A warning beacon stands on a tall mast at the side of a field rover. The mast's foot is a steel socket tube, 35 mm across, which touches the outer face of a battery tray. The tray is folded from 3 mm mild steel, with a lip 60 mm deep and the bend rounded to 6 mm outside. A steel frame tube, 30 mm wide and 50 mm high, is welded under its flat top. It runs across the rover, with its rear face in line with the mast's middle, and ends 10 mm short of the socket. On its own that lip would bend under the mast.

Design the piece that ties the socket back to the tray. Put the datum where the tray's flat top meets the line of the socket's inner side. The socket rises 140 mm above it.

People steady themselves on the mast, which rocks the socket in and out, across the rover, with up to 200 N m. Mud and rain reach the piece, and it is painted with the tray. Five a year.

The lip can't take 200 N m, so the load has to reach the tray's flat top, and the frame tube under it, over a long line. A triangular web does that with the least steel. It is laser-cut from 4 mm S235, which welds well to the 3 mm tray and to the socket.

It runs 130 mm up the socket and reaches 90 mm in over the tray, of which the 6 mm next to the socket lie over the rounded bend. The socket's top 10 mm stay free. On the flat top the web stands on 84 x 4 mm, and 200 N m gives 42.5 MPa there. The length of the weld matters more than the strength of the plate.

Both tips are cut off 10 mm wide, because a sharp point would burn away in welding. With no bends or holes, it nests in the scrap of larger plates.

The model, in build123d:

```python
"""Mast gusset."""

from functools import cache
from build123d import *

GUSSET_T = 4


def slab(points, z0, z1, corner=0, plane=Plane.XY, mode=Mode.ADD):
    with BuildSketch(plane.offset(z0)) as outline:
        Polygon(*points, align=None)
        if corner:
            fillet(outline.vertices(), corner)
    extrude(outline.sketch, z1 - z0, dir=plane.z_dir, mode=mode)


@cache
def make_mast_gusset():
    """Ties the beacon's socket back to the tray"""
    with BuildPart() as gusset:
        slab([(-90, 0), (0, 0), (0, 130), (-10, 130), (-90, 10)], -GUSSET_T / 2, GUSSET_T / 2, plane=Plane.XZ)
    return gusset.part


result = make_mast_gusset()
```
